Calves walk into the feeding stall past the rear edges of two hollow plastic walls. Those edges show open cavities and get rubbed and chewed. Please cover them: two per stall, 1,000 a year.

Each wall is 40 mm thick. Its edge is upright and runs up to 1,010 mm above the floor; a steel rail covers the outer face up to 347 mm. Solid ribs inside the wall take 4.2 mm tapping screws, 13 mm in from the edge, at heights of 435 and 915 mm, from the calf's side only. Nothing may catch a calf's skin, and the cover sees manure and hose water every day.

What closes a cavity and also protects both corners is a channel that slips over the edge. I bend it from 1 mm 304 sheet: chewing doesn't mark it, and it needs no coating.

The inside is 40 mm wide, the wall's own thickness. Both legs reach 25 mm past the wall's edge, so the strip is held sideways by its shape, and two screws on one leg only have to keep it from sliding off. Their holes are 480 mm apart, on the ribs. Two round 4.5 mm holes would be wrong here: from 20 °C down to -10 °C the polypropylene wall shrinks 1.9 mm more than the steel over that length, and such holes give only 0.3 mm, so the screws would work loose in the ribs. Both are therefore slots, 4.5 mm wide and 8.5 mm long, along the strip, which leave each screw 2.1 mm either way. One slot won't do: the same strip is turned end for end on the other wall, and where the round hole came on top, the shrinking wall would draw the strip down by over 2 mm, onto the rail 1 mm below it. The web stands 1 mm off the wall, which takes up an uneven edge.

The strip is 654 mm long. It starts at 348 mm, just above the rail, and ends 8 mm below the wall's top, so no steel corner stands above it. The bends have a 1 mm inside radius, which leaves the outside corners rounded by 2 mm.

The legs' cut edges stand 1 mm proud of the wall, one of them facing a calf that backs out; left raw, with square corners, they would cut it. So the legs' four corners have a 5 mm radius, and all cut edges, the slots' too, are rounded by 0.3 mm on both faces. A brushing machine does that on the flat blank, before it is bent.

The model, in FreeCAD:

```python
"""Edge strip."""

import FreeCAD as App
import Part
from FreeCAD import Vector

UPRIGHT = 40
RIB_PITCH = 120
STRIP_T, STRIP_LEG, STRIP_Z, STRIP_SCREWS = 1, 25, (348, 1002), (-2 * RIB_PITCH, 2 * RIB_PITCH)
STRIP_SLOT, STRIP_CORNER, STRIP_EDGE = (8.5, 4.5), 5, 0.3  # a slot's length and width, the radius of the legs' corners, the rounding of all cut edges


def along_z(edge):
    """Whether an edge is straight and parallel to z."""
    return edge.BoundBox.ZLength > 0.99 * edge.Length


def block(half, top, radius, length):
    """A block from the legs' ends up to y = top, with its two upper long edges rounded."""
    box = Part.makeBox(2 * half, STRIP_LEG + top, length, Vector(-half, -STRIP_LEG, -length / 2))
    return box.makeFillet(radius, [e for e in box.Edges if along_z(e) and e.CenterOfMass.y > 0])


def slot(length, width, x, y, z, depth):
    """A slot that is long in z, cut along +x from x."""
    r, s = width / 2, (length - width) / 2
    a, b = Vector(x, y - r, z - s), Vector(x, y + r, z - s)
    c, d = Vector(x, y + r, z + s), Vector(x, y - r, z + s)
    wire = Part.Wire([
        Part.Arc(a, Vector(x, y, z - length / 2), b).toShape(),
        Part.LineSegment(b, c).toShape(),
        Part.Arc(c, Vector(x, y, z + length / 2), d).toShape(),
        Part.LineSegment(d, a).toShape(),
    ])
    return Part.Face(wire).extrude(Vector(depth, 0, 0))


def make_edge_strip():
    """Round a wall's rear edge, which is y = 0; z = 0 is the strip's middle, 675 above the floor. Its screws are on the -x side, the calf's."""
    h, length = UPRIGHT / 2 + STRIP_T, STRIP_Z[1] - STRIP_Z[0]
    p = block(h, 2 * STRIP_T, 2 * STRIP_T, length).cut(block(h - STRIP_T, STRIP_T, STRIP_T, length))
    p = p.makeFillet(STRIP_CORNER, [e for e in p.Edges if e.Length < 2 * STRIP_T and e.CenterOfMass.y < -STRIP_LEG + 0.01])
    for z in STRIP_SCREWS:
        p = p.cut(slot(*STRIP_SLOT, -h, -13, z, h))  # the wall shrinks more than the strip
    return p.makeFillet(STRIP_EDGE, [e for e in p.Edges if along_z(e) and e.CenterOfMass.y < -1])  # from these edges it runs on all round the sheet and the slots


result = make_edge_strip()
Part.show(result)
```
